Eight battery cells stand at 51 mm pitch in a row 407 mm long, and one piece laid on their front faces must part their busbars, guide the sensing wires and carry a touch guard 16 mm in front of the cells on 4.2 mm tapping screws. From the row's centre line, 16 mm poles stand 2.6 mm high at ±48.5 mm, each up to 0.4 mm off lengthways per pitch from the middle; bars of 77 x 30 mm, with humps up to 7.6 mm above the cells, join neighbours on alternate sides; tabs 26 mm wide, with loops up to 14.1 mm above the cells, lead from the two end poles left over out past the row's ends; and bars and tabs send tap wires inward to a harness 22 mm off the centre line. Burst vents of 20 x 26 mm on that line and two 12 x 5 mm thermistors need openings, rails leave 138 mm of width, and 80,000 pieces are needed a year.

Many small jobs on one flat area call for a moulding; I use flame-retardant PC-ABS. The base is 407 x 136 x 2 mm, thinner than the poles are high, so the bars rest on the poles and trap the carrier below them.

The pole holes are 17 mm wide. Their length grows from 17.4 mm in the middle to 19.8 mm at the ends, because the poles' error adds up along the row. Each vent has a window of 24 x 30 mm.

Walls 1.5 mm thick rise to 9.5 mm, 1.9 mm over the bars' humps, with 8 mm gates in the inner ones for the taps. Bars on one side are 25 mm apart, and the end tabs are as far from the bars next to them, which makes seven gaps. Each gap takes a cross wall and an 8 mm post, 16 mm high, with a 3.3 mm pilot hole for the guard's screw.

Nine small bridges are there for the harness's cable ties; each row uses eight of them. The base is open beneath each, so the mould's core forms the underside and no slide is needed.

The part in build123d (millimetres):

```python
"""Busbar carrier. Lies on the cells under the busbars; its walls part the busbars, with a gate for each tap, and leave the vents open. Its posts carry the guard."""

from math import radians, tan
from build123d import *

DRAFT = 1
BOSS_DRAFT = 2
BLEND_R = 0.5  # at the roots of moulded ribs and tubes
TIP_R = 0.8
TUBE_DRAFT = 0.6
CELLS = 8
CELL_T = 50
POLE_PITCH = 97
SEPARATOR_T = 1
CELL_PITCH = CELL_T + SEPARATOR_T
CELL_X = [(k - (CELLS - 1) / 2) * CELL_PITCH for k in range(CELLS)]
ROW_L = CELLS * CELL_PITCH - SEPARATOR_T  # cells are graded so that a row is within 1 of this
BUSBAR_W = 30
CARRIER_T, CARRIER_W, CARRIER_RIB_H, CARRIER_RIB_T, TAP_GATE, VENT_WINDOW = 2, 136, 7.5, 1.5, 8, (24, 30, 4)
POLE_HOLE, POLE_STRAY = 17, 0.4  # the carrier's holes lengthen by what each cell from the middle may be off
LOOM_Y, LOOM_BRIDGE_H = 22, 4.5  # the sensing harness runs beside the vents
TAP_OFF = {1: CELL_PITCH / 2, -1: 10}  # from a busbar's middle, by its side: the far side's taps cross between the vents
STUB_D = 8
STUB_H = 16
STUB_PILOT = 3.3
THERMISTOR_AT = [(CELL_X[1], -22), (CELL_X[4], -22)]
HANG = (Align.CENTER, Align.CENTER, Align.MAX)
SIDES = (-1, 1)


def spots(points, z=0):
    return [Pos(x, y, z) for x, y in points]


def spans(stops, gap):
    """Middle and length of each stretch between two stops, with a gap at each stop."""
    stops = sorted(stops)
    return [((a + b) / 2, b - a - gap) for a, b in zip(stops, stops[1:])]


def bosses(places, d, height, angle=BOSS_DRAFT, end_r=0, ease=fillet):
    """Drafted bosses whose tops are the seats; with a negative angle, cored holes. end_r rounds or bevels the narrow end."""
    with BuildPart() as tool:
        Cone(d / 2 + height * tan(radians(angle)), d / 2, height, align=HANG)
        if end_r:
            ease(tool.faces().filter_by(Plane.XY).sort_by(SortBy.AREA)[0].edges(), end_r)
    return Part() + [place * tool.part for place in places]


def drafted(place, shape, height, angle=BOSS_DRAFT, end_r=0, ease=fillet):
    """A drafted pad of that shape whose top is the seat; with a negative angle, a pocket. end_r rounds or bevels the narrow end."""
    with BuildPart() as tool:
        with BuildSketch():
            add(shape)
        extrude(amount=-height)
        draft(tool.faces().filter_by(Plane.XY, reverse=True), Plane.XY, angle)
        if end_r:
            ease(tool.faces().filter_by(Plane.XY).sort_by(SortBy.AREA)[0].edges(), end_r)
    return place * tool.part


def pad(place, length, width, r, height, angle=BOSS_DRAFT, end_r=0, ease=fillet):
    """The same, oblong."""
    with BuildSketch() as shape:
        RectangleRounded(length, width, r)
    return drafted(place, shape.sketch, height, angle, end_r, ease)


def blend(part, features, r, mode=Mode.ADD, ease=fillet):
    """Adds features to the part that is being built, and rounds or bevels their roots."""
    add(features, mode=mode)
    ease(part.edges(Select.NEW), r)


BUSBAR_AT = [((a + b) / 2, (1 if k % 2 else -1) * POLE_PITCH / 2) for k, (a, b) in enumerate(zip(CELL_X, CELL_X[1:]))]
PARTITION_AT = [(x, -y) for x, y in BUSBAR_AT]
LOOM_TIE_X = [8.5 - ROW_L / 2, *[x for x, _ in BUSBAR_AT], ROW_L / 2 - 8.5]


def loom_windows():
    """The openings under the carrier's tie bridges."""
    return [pad(Pos(x, LOOM_Y, CARRIER_T + 2), 8, 6, 0.8, CARRIER_T + 2, 3, BLEND_R) for x in LOOM_TIE_X]


inner, outer, rib_top = (POLE_PITCH - BUSBAR_W) / 2 - 2, CARRIER_W / 2 - 1.6, CARRIER_T + CARRIER_RIB_H
ends = [s * (ROW_L - 4 + TAP_GATE) / 2 for s in SIDES]
gates = {1: CELL_X, -1: [x + s * TAP_OFF[-1] for x, y in BUSBAR_AT if y < 0 for s in SIDES]}
with BuildPart() as part:
    add(pad(Pos(0, 0, CARRIER_T), ROW_L, CARRIER_W, 2, CARRIER_T, DRAFT))
    blend(part, [*[pad(Pos(0, s * outer, rib_top), ROW_L - 4, CARRIER_RIB_T, 0.6, CARRIER_RIB_H + 1, DRAFT) for s in SIDES],
                 *[pad(Pos(x, s * inner, rib_top), length, CARRIER_RIB_T, 0.6, CARRIER_RIB_H + 1, DRAFT) for s in SIDES for x, length in spans(ends + gates[s], TAP_GATE)],
                 *[pad(Pos(x, LOOM_Y, CARRIER_T + LOOM_BRIDGE_H), 13, 3, 0.6, LOOM_BRIDGE_H + 1, DRAFT) for x in LOOM_TIE_X]], 0.6)
    blend(part, [pad(Pos(x, y / abs(y) * (inner + outer) / 2, rib_top - 1), CARRIER_RIB_T, outer - inner, 0.6, CARRIER_RIB_H, DRAFT, BLEND_R) for x, y in PARTITION_AT], BLEND_R)
    blend(part, bosses(spots(PARTITION_AT, STUB_H), STUB_D, STUB_H - 1, TUBE_DRAFT), 0.4)
    add([*loom_windows(), bosses(spots(PARTITION_AT, STUB_H), STUB_PILOT, STUB_H - CARRIER_T, -TUBE_DRAFT, TIP_R)], mode=Mode.SUBTRACT)
    with BuildSketch():
        for x in CELL_X:
            with Locations(*[(x, s * POLE_PITCH / 2) for s in SIDES]):
                SlotOverall(POLE_HOLE + 2 * POLE_STRAY * abs(x) / CELL_PITCH, POLE_HOLE)
        with GridLocations(CELL_PITCH, 0, CELLS, 1):
            RectangleRounded(*VENT_WINDOW)
        with Locations(*THERMISTOR_AT):
            RectangleRounded(18, 8, 2)
    extrude(amount=CARRIER_T, mode=Mode.SUBTRACT)

result = part.part
```
